- Long side wall of a computer box on a field cart, in rain and dust.
- Measure y from the box's front face and z from its underside. The box is 560 mm long.
- Lid: its underside lies at z = 174, on foam squeezed to 2 mm.
- Floor: 6 mm thick, with 30 mm tabs centred on y 50, 165, 280, 395 and 510.
- End walls: 6 mm thick, with 30 mm tabs at z 45 and 125.
- Partition: 6 mm thick on y = 225, with one 30 mm tab at z = 76.
- A 60 mm fan inside and its filter outside share four M4 screws on a 50 mm square about y = 445, z = 68. The fan's opening is 57 mm.
- Two antenna cables and a push button's cable enter by one M20 gland at y = 260, z = 52.
- Two a year.

The wall only closes the box and holds light parts, so 6 mm plywood is enough, cut by laser and varnished. It's 560 mm long and 172 mm high, which leaves the 2 mm that the squeezed foam needs under the lid.

All neighbours' tabs pass through this wall. The floor's five tabs enter notches 6 mm deep in the lower edge, the end walls' enter notches in the ends, and the partition's enters a closed slot 6.15 mm wide. Glue then has edges and faces to hold, and no screws are needed.

The fan's hole is 56 mm, only 1 mm less than its opening, so the wall hardly throttles the air. Four 4.5 mm holes take the screws that clamp fan and filter from both sides. The gland's hole is 20.2 mm and lies behind the partition, so the three cables come straight in among the electronics.

The model, in FreeCAD:

```python
"""Right vent wall."""

import FreeCAD as App
import Part
from FreeCAD import Vector

BEAM_TOP = 716
PLATE = 8
DECK = BEAM_TOP + PLATE  # height of the box's underside above the ground
BOX_L = 560
BOX_H = 180
BOX_FRONT = 640
PLY = 6
BOX_REAR, BOX_MID = BOX_FRONT + BOX_L, BOX_FRONT + BOX_L / 2
LID_GAP = 2
WALL_H = BOX_H - PLY - LID_GAP
TAB, TAB_PLAY = 30, 0.15
SIDE_TABS = (-230, -115, 0, 115, 230)
CORNER_TABS = (45, 125)
VENT_D = 56
VENT_Y = 1085
VENT_Z = 792
FAN_SCREW = 25
BULKHEAD_Y = 862
BULKHEAD_TAB = 70
AERIAL_GLAND = (900, 776)  # x in the wall, and height above the ground
CLEAR = {3: 3.4, 4: 4.5, 5: 5.5, 6: 6.6, 8: 9}
BOTH = (-1, 1)


def square(half):
    return [(x * half, y * half) for x in BOTH for y in BOTH]


def with_holes(shape, rounds=(), slots=()):
    """A panel less round holes (x, y, d) and rectangles (x, y, w, h)."""
    cutters = [Part.makeCylinder(d / 2, PLY + 2, Vector(x, y, -1)) for x, y, d in rounds]
    cutters += [Part.makeBox(w, h, PLY + 2, Vector(x - w / 2, y - h / 2, -1)) for x, y, w, h in slots]
    return shape.cut(cutters)


def side_shape(rounds=()):
    """A long wall: x counts from 640 mm ahead of the box's front face, and y counts up from the box's underside."""
    slots = [(BOX_MID + y, 0, TAB, 2 * PLY) for y in SIDE_TABS] + [(y, z, 2 * PLY, TAB) for y in (BOX_FRONT, BOX_REAR) for z in CORNER_TABS]
    slots.append((BULKHEAD_Y + PLY / 2, PLY + BULKHEAD_TAB, PLY + TAB_PLAY, TAB))
    return with_holes(Part.makeBox(BOX_L, WALL_H, PLY, Vector(BOX_FRONT, 0, 0)), rounds, slots)


FAN_SCREWS = [(VENT_Y + y, VENT_Z + z) for y, z in square(FAN_SCREW)]
VENT_HOLES = [(VENT_Y, VENT_Z - DECK, VENT_D)] + [(y, z - DECK, CLEAR[4]) for y, z in FAN_SCREWS]

result = side_shape(VENT_HOLES + [(AERIAL_GLAND[0], AERIAL_GLAND[1] - DECK, 20.2)])
Part.show(result)
```
